This wall closes the back of a poultry robot's welded aluminium body; 20 are needed a year. Measured from the robot's middle and the floor, its inner face follows the neighbouring edges through (259, 79), (278, 148), (278, 266), (308, 326), (308, 352) and (267, 497) mm; it reaches 193 mm to each side up to height 352, then widens to 267 at 483 and ends at 261. A battery 260 mm wide and 190 high over its poles comes out across a tray edge at height 101, behind a gasketed cover with M4 screws, and a separate sill is welded in below, 108 mm to each side. A standing user must reach six devices with 22 mm threads and seven with 16 mm threads, and the robot is hosed and stands in ammonia.

The wall must follow a five-sided profile, weld to its neighbours and let a battery through. I laser-cut it from 3 mm 5052-H32, which folds and welds well, and give it four bends of 15 to 27°.

The battery opening is 300 x 199 mm. That leaves 20 mm on each side of the battery and nearly 8 above its poles. The opening crosses the two lower bends, which therefore stop at its sides. The middle of the bottom edge is cut away for the sill. Ten holes for closed M4 clinch nuts stand 12 mm outside the opening, so the cover's screws let no water in.

All thirteen devices go into the top flange, above the cover. It leans 16° forward, so it faces a standing user. Their holes are 22.4 and 16.3 mm.

The model, in CadQuery:

```python
"""Rear wall."""

import math
import cadquery as cq

CLINCH = {3: (4.2, 6.3, 1.5), 4: (5.4, 7.9, 2), 5: (6.4, 8.7, 2), 6: (8.7, 11, 4)}  # shank, body, height
EDGE_BREAK = 0.3  # on the cut edges of plates that are too large for the tumbler
SHELL = 3
TUB_Y = 190
SIDE_Y = 293
RIM_U = 267
RIM_Y = 261
WALL_Y = TUB_Y + SHELL
FLOOR_Z = 79
CHIN_Z = 148
THROAT_Z = 266
EAVE_Z = 326
NOSE_Z = 352
WAIST_Z = 421
APEX_Z = 483
RIM_Z = 497
FLOOR_U, WALL_U, NOSE_U, CREASE, WALL_FOOT = 259, 278, 308, 8, FLOOR_Z - 2
REAR_DEVICES, REAR_FITTINGS, REAR_Z = (-100, -20, 60, 140), (-165, 200), 425
FUSES, FUSE_Z, ARM_SOCKETS, ARM_SOCKET_Z = (-20, 100), 378, (-82, 82, -118), 468
HATCH_Y, HATCH_Z, HATCH_LAP, HATCH_EDGE = 150, (101, 300), 20, 8  # the battery's opening in the rear wall
HATCH_COLUMNS, HATCH_ROWS, HATCH_SILL = 4, (165, 240), 108  # its screws, and the ends of its sill
RELEASE_Y = 160


def between(value, ends, values):
    return values[0] + (values[1] - values[0]) * (value - ends[0]) / (ends[1] - ends[0])


def mirrored(half):
    """An outline that is symmetric about its second axis, from its right half."""
    return half + [(-a, b) for a, b in reversed(half)]


# The inner line of the folded sheet in x and z; the metal lies outside it.
END_LINE = [(FLOOR_U, FLOOR_Z), (WALL_U, CHIN_Z), (WALL_U, THROAT_Z), (NOSE_U, EAVE_Z), (NOSE_U, NOSE_Z), (RIM_U, RIM_Z)]
WAYS = [cq.Vector(q[0] - p[0], 0, q[1] - p[1]).normalized() for p, q in zip(END_LINE, END_LINE[1:])]
OUTS = [cq.Vector(d.z, 0, -d.x) for d in WAYS]
APEX_Y = between(APEX_Z, (WAIST_Z, RIM_Z), (SIDE_Y, RIM_Y))


def line_point(k, z):
    """The point of the line at height z along flange k."""
    u, z0 = END_LINE[k]
    return cq.Vector(u, 0, z0) + WAYS[k] * ((z - z0) / WAYS[k].z)


def flange(k):
    """A workplane on the inner face of flange k, with x across the sheet and y up along it."""
    u, z = END_LINE[k]
    return cq.Workplane(cq.Plane(origin=(u, 0, z), xDir=(0, 1, 0), normal=OUTS[k]))


def on_flange(k, y, z):
    return (y, (z - END_LINE[k][1]) / WAYS[k].z)


def pierce(body, k, places, d):
    pins = flange(k).pushPoints([on_flange(k, *p) for p in places]).circle(d / 2).extrude(2 * SHELL, both=True)
    return body.cut(pins)


def end_flange(z):
    return (z > CHIN_Z) + (z > THROAT_Z)


def hatch_screws():
    grow = HATCH_LAP - HATCH_EDGE
    y0, y1 = -HATCH_Y - grow, HATCH_Y + grow
    z0, z1 = HATCH_Z[0] - grow * WAYS[0].z, HATCH_Z[1] + grow * WAYS[2].z
    return [(between(k, (0, HATCH_COLUMNS - 1), (y0, y1)), z) for k in range(HATCH_COLUMNS) for z in (z0, z1)] + [(y, z) for y in (y0, y1) for z in HATCH_ROWS]


def end_wall():
    """The folded blank."""
    inner = [line_point(0, WALL_FOOT)] + [line_point(k, END_LINE[k][1]) for k in range(1, 5)] + [line_point(4, RIM_Z)]
    outer = [inner[0] + OUTS[0] * SHELL]
    for k in range(1, 5):
        outer.append(inner[k] + (OUTS[k - 1] + OUTS[k]) * (SHELL / (1 + OUTS[k - 1].dot(OUTS[k]))))
    outer.append(inner[5] + OUTS[4] * SHELL)

    wall = cq.Workplane("XZ").polyline([(p.x, p.z) for p in inner + outer[::-1]]).close().extrude(WALL_Y, both=True)
    for k in range(1, 5):
        outer_radius = CREASE - SHELL if k == 2 else CREASE + SHELL  # the throat folds the other way
        wall = wall.edges(cq.selectors.NearestToPointSelector(inner[k].toTuple())).fillet(CREASE)
        wall = wall.edges(cq.selectors.NearestToPointSelector(outer[k].toTuple())).fillet(outer_radius)
    wall = wall.faces("<Z").edges("not |Y").fillet(5)

    # the top flange widens from the end of its bend
    back = CREASE * math.tan(WAYS[3].getAngle(WAYS[4]) / 2)
    start_y = between(NOSE_Z + back * WAYS[4].z, (NOSE_Z, APEX_Z), (WALL_Y, APEX_Y))
    corners = mirrored([(start_y, back), on_flange(4, APEX_Y, APEX_Z), on_flange(4, RIM_Y, RIM_Z)])
    return wall.union(flange(4).polyline(corners).close().extrude(SHELL))


def hatch_opening():
    low, high, reach = line_point(0, HATCH_Z[0]), line_point(2, HATCH_Z[1]), 20
    corners = [low - OUTS[0] * reach, low + OUTS[0] * reach, high + OUTS[2] * reach, high - OUTS[2] * reach]
    opening = (
        cq.Workplane("XZ")
        .polyline([(p.x, p.z) for p in corners])
        .close()
        .extrude(HATCH_Y, both=True)
        .faces("<Z or >Z")
        .edges("not |Y")
        .fillet(6)
    )
    sill = cq.Workplane("XY").box(100, 2 * HATCH_SILL, 2 * (HATCH_Z[0] + 1)).translate((FLOOR_U, 0, 0))
    return opening, sill


def is_cut(edge):
    """Round holes, short steps and the lines of the bends are left alone."""
    z = edge.positionAt(0.5).z
    return edge.Length() > 6 and not edge.IsClosed() and all(abs(z - fold[1]) > 5 for fold in END_LINE[1:5])


def is_inboard(edge):
    """The inner edge round an end wall stays sharp, since its neighbours meet it corner to corner."""
    point = edge.positionAt(0.5)
    return abs(point.y) < TUB_Y and FLOOR_Z < point.z < APEX_Z


def break_edges(body, size):
    """The cut edges of a large folded sheet, as brushing its flat blank leaves them."""
    flats = body.faces("%PLANE")
    outside = flats.filter(lambda f: f.normalAt().x > 0.8).edges().filter(is_cut)
    inside = flats.filter(lambda f: f.normalAt().x < -0.8).edges().filter(is_cut).filter(is_inboard)
    return body.newObject(outside.vals() + inside.vals()).chamfer(size)


part = end_wall()
for tool in hatch_opening():
    part = part.cut(tool)
for k in range(3):
    part = pierce(part, k, [(y, z) for y, z in hatch_screws() if end_flange(z) == k], CLINCH[4][0])
part = pierce(part, 4, [(y, REAR_Z) for y in REAR_DEVICES] + [(y, FUSE_Z) for y in FUSES], 22.4)  # IEC 60947-5-1 panel holes
part = pierce(part, 4, [(y, REAR_Z) for y in REAR_FITTINGS] + [(y, ARM_SOCKET_Z) for y in ARM_SOCKETS] + [(k * RELEASE_Y, FUSE_Z) for k in (-1, 1)], 16.3)

result = break_edges(part, EDGE_BREAK)
```
